Spray hoses run below the arms of a drone and must not flap in the wash of the rotors. Each arm is a smooth carbon tube of 35 mm diameter that should not be drilled for this. The hose measures 8 mm outside, and its axis hangs 30 mm below the tube's axis. What is wanted is a holder that keeps its place on the tube in flight, lets the hose slide a little when the arm folds, and resists crop chemicals. It goes on by hand from the tube's open end, before the motor is fitted. With two on each of four arms, 16,000 are used a year.

An elastic ring needs no screw and no hole in the carbon. Its bore is 34 mm, so it stretches by 1 mm, about 3%, on the 35 mm tube and grips by itself. The wall is 2 mm thick and the ring 5 mm wide, soft enough to push along by hand.

A 12 mm wide tab below carries a closed eye of 8.6 mm. That leaves 0.3 mm round the hose, which can slide as the arm folds but can't jump out.

TPU gives the stretch and can be moulded quickly, which matters at 16,000 a year. The outside drafts by 1 degree from the middle toward both faces. Bore and eye are straight, but they are only 5 mm long and soft TPU strips off their cores, so a plain two-part tool is enough.

CAD program (FreeCAD, mm):

```python
"""Hose clip. An elastic ring that is pushed along the tube, with an eye below it."""

import math
import FreeCAD as App
import Part
from FreeCAD import Vector

DRAFT = 1.0
TUBE_D = 35
HOSE_CLIP_W = 5
HOSE_EYE = -30
HOSE_CLIP_END = HOSE_EYE - 6.2
ALONG_X = Vector(1, 0, 0)


def tan(degrees):
    return math.tan(math.radians(degrees))


def oblong(x, y0, y1, z0, z1, radius):
    """Wire of a rectangle with round corners, across the x axis at x."""
    edges, last = [], None
    corners = [
        (y1 - radius, z0 + radius, -90),
        (y1 - radius, z1 - radius, 0),
        (y0 + radius, z1 - radius, 90),
        (y0 + radius, z0 + radius, 180),
    ]
    last = Vector(x, y0 + radius, z0)
    first = last
    for y, z, angle in corners:
        a, b, c = [
            Vector(x, y + radius * math.cos(math.radians(t)), z + radius * math.sin(math.radians(t)))
            for t in (angle, angle + 45, angle + 90)
        ]
        edges.append(Part.LineSegment(last, a).toShape())
        # The last corner closes the outline
        edges.append(Part.Arc(a, b, first if angle == 180 else c).toShape())
        last = c
    return Part.Wire(edges)


narrowing = HOSE_CLIP_W / 2 * tan(DRAFT)

sections = []
for x, inset in ((-HOSE_CLIP_W / 2, narrowing), (0, 0), (HOSE_CLIP_W / 2, narrowing)):
    sections.append(oblong(x, -6 + inset, 6 - inset, HOSE_CLIP_END + inset, -TUBE_D / 2 - inset, 4 - inset))
clip = Part.makeLoft(sections, True, True)

radius = (TUBE_D + 3) / 2
for direction in (ALONG_X, -ALONG_X):
    clip = clip.fuse(Part.makeCone(radius, radius - narrowing, HOSE_CLIP_W / 2, Vector(0, 0, 0), direction))

clip = clip.cut(Part.makeCylinder((TUBE_D - 1) / 2, 2 * HOSE_CLIP_W, Vector(-HOSE_CLIP_W, 0, 0), ALONG_X))
clip = clip.cut(Part.makeCylinder(8.6 / 2, 2 * HOSE_CLIP_W, Vector(-HOSE_CLIP_W, 0, HOSE_EYE), ALONG_X))

result = clip.removeSplitter()
Part.show(result)
```
